- Side wall of the camera cage in a quadcopter's nose. It joins the two body plates and takes nose-first knocks, for which no figure is set.
- Datum: mid height between the plates, x toward the tail, y up.
- Plates: inner faces at y = ±12.5, 2 mm thick, noses at x = 2.0.
- M2 × 5 screws come through both plates at x = 6.1 and 14.3, on the wall's centre plane.
- A rubber camera holder buttons into an opening whose axis runs through (0, 2.2) and falls 6.5° toward the tail. Along that axis, measured from that point, the half height is 3.5 mm at 11.6 (corner radius 3.2) and 5 mm at −5.7 (radius 4.3). Its groove takes 4 mm.
- A nut flange under the upper plate begins at x = 17.1.
- Light; wet grass and dust.
- 2,000 a year; left and right should be one piece.

Knocks on a thin wall with M2 threads in its edges call for a strong metal. The cheek is milled from 7075-T6 plate to the 4 mm that the rubber's groove takes, then anodised against the wet. Milling needs no tool of its own for 2,000 a year.

The front is an arc of 14.5 mm radius, so it ends flush with the plates' outer faces. A step 0.2 mm ahead of their noses covers the plate ends, and round reliefs in its corners clear the noses' edges.

An M2 × 5 screw uses 2 mm in the plate and 3 mm in the cheek. The upper threads are 3.8 mm deep and end in solid metal. The lower ones go right through a foot 3.3 mm thick. The rear end is at x = 16.8, 0.3 mm short of the nut flange.

A window and a slanted slot lighten the lower half. Inside corners have a radius of at least 1.1 mm, for a 2 mm cutter. The shape is alike from both faces, so it serves left and right.

The model, in build123d:

```python
"""Cage cheek, drawn in the brief's x and y.

NOSE_Y, CHEEK_NOSE_Y and CAGE_SCREW_YS are places along the whole frame; less CHEEK_NOSE_Y, they give the brief's x.
"""

import math
from build123d import *

PLATE_T = 2
BODY_GAP = 25  # between the body plates
M2_BUTTON = (2, 0.4, 3.5, 1.3, 1.3)  # button head screw: thread, pitch, head diameter, head height, key size
NOSE_Y = -148.3
CHEEK_T = 4
CHEEK_NOSE_Y = -150.3  # centre of the round front
CHEEK_STEP = 0.2  # gap ahead of the plates' noses
CHEEK_EDGE = 0.4
CHEEK_BEVEL_R, CHEEK_BEVEL_SLOPE = 13.5, 0.1  # beyond this radius about the plates' noses, both faces fall toward the rim
CHEEK_CORNER_R = 1.1  # smallest inside corner
CAGE_SCREW_YS = (-144.2, -136)
CAGE_THREAD_L, CAGE_DRILL_L = 3.8, 4.6
CHEEK_HEEL, CHEEK_FOOT = 16.8, -9.2  # rear end; top of the foot
CHEEK_BACK = [
    (CHEEK_HEEL, -BODY_GAP / 2, 0.6), (CHEEK_HEEL, CHEEK_FOOT, 0.6), (10.6, CHEEK_FOOT, CHEEK_CORNER_R), (14.8, -2.5, 9),
    (13.8, 5.3, CHEEK_CORNER_R), (CHEEK_HEEL, 6.8, 1), (CHEEK_HEEL, BODY_GAP / 2, 0.6),  # boss for the upper screws
]
CHEEK_WINDOW = [(3, CHEEK_FOOT), (8.3, CHEEK_FOOT), (11.5, -4.2), (6.7, -4.2)]
CHEEK_SLOT = [(-1.5, -9), (2.3, -5)]
CHEEK_SLOT_W = 2.4
INSERT_AT, INSERT_TILT = (0, 2.2), -6.5  # in the cheek
INSERT_SEAT_HALF = [(11.6, 3.5, 3.2), (-5.7, 5, 4.3)]


def folded(half):
    """The whole list of corners from its +y half."""
    return [*half, *((x, -y, radius) for x, y, radius in reversed(half) if y)]


def rounded(corners):
    """A polygon from corners (x, y, radius)."""
    with BuildSketch() as shape:
        with BuildLine():
            Polyline([corner[:2] for corner in corners], close=True)
        make_face()
        for x, y, radius in corners:
            if radius:
                fillet(shape.vertices().sort_by_distance((x, y))[0], radius)
    face = shape.face()
    return face if face.normal_at().Z > 0 else -face


INSERT_PLACE = Pos(*INSERT_AT) * Rot(Z=INSERT_TILT)


def cheek_profile():
    seat, radius = BODY_GAP / 2, BODY_GAP / 2 + PLATE_T
    step = NOSE_Y - CHEEK_STEP - CHEEK_NOSE_Y
    back = rounded([(step, -seat, 0), *CHEEK_BACK, (step, seat, 0)])
    openings = [INSERT_PLACE * rounded(folded(INSERT_SEAT_HALF)), rounded([(x, y, CHEEK_CORNER_R) for x, y in CHEEK_WINDOW])]
    relief = CHEEK_CORNER_R / math.sqrt(2)
    with BuildSketch() as profile:
        with BuildLine():
            Polyline((0, radius), (step, radius), (step, -radius), (0, -radius))
            ThreePointArc((0, -radius), (-radius, 0), (0, radius))
        make_face()
        add(back)
        with Locations((step + relief, seat + relief), (step + relief, -seat - relief)):  # reliefs for the plates' noses
            Circle(CHEEK_CORNER_R, mode=Mode.SUBTRACT)
        add(openings, mode=Mode.SUBTRACT)
        SlotArc(Edge.make_line(*CHEEK_SLOT), CHEEK_SLOT_W, mode=Mode.SUBTRACT)
    return profile.sketch


profile, nose = cheek_profile(), NOSE_Y - CHEEK_NOSE_Y
past_rim = nose + BODY_GAP / 2 + PLATE_T + 1
fall = CHEEK_BEVEL_SLOPE * (past_rim - CHEEK_BEVEL_R)
with BuildPart() as cheek:
    extrude(profile, amount=CHEEK_T)
    chamfer([e for e in cheek.edges().filter_by(GeomType.CIRCLE) if e.radius > BODY_GAP / 2], CHEEK_EDGE)
    for face, inward in ((0, 1), (CHEEK_T, -1)):
        with BuildSketch(Plane.YZ.offset(nose)):
            Polygon((CHEEK_BEVEL_R, face), (past_rim, face), (past_rim, face + inward * fall), align=None)
        revolve(axis=Axis((nose, 0, 0), (0, 0, 1)), revolution_arc=180, mode=Mode.SUBTRACT)
    for edge in (1, -1):
        with Locations(*(Plane((y - CHEEK_NOSE_Y, edge * BODY_GAP / 2, CHEEK_T / 2), z_dir=(0, edge, 0)) for y in CAGE_SCREW_YS)):
            Hole(M2_BUTTON[0] / 2, CAGE_THREAD_L)
            Hole((M2_BUTTON[0] - M2_BUTTON[1]) / 2, CAGE_DRILL_L)

result = cheek.part
```
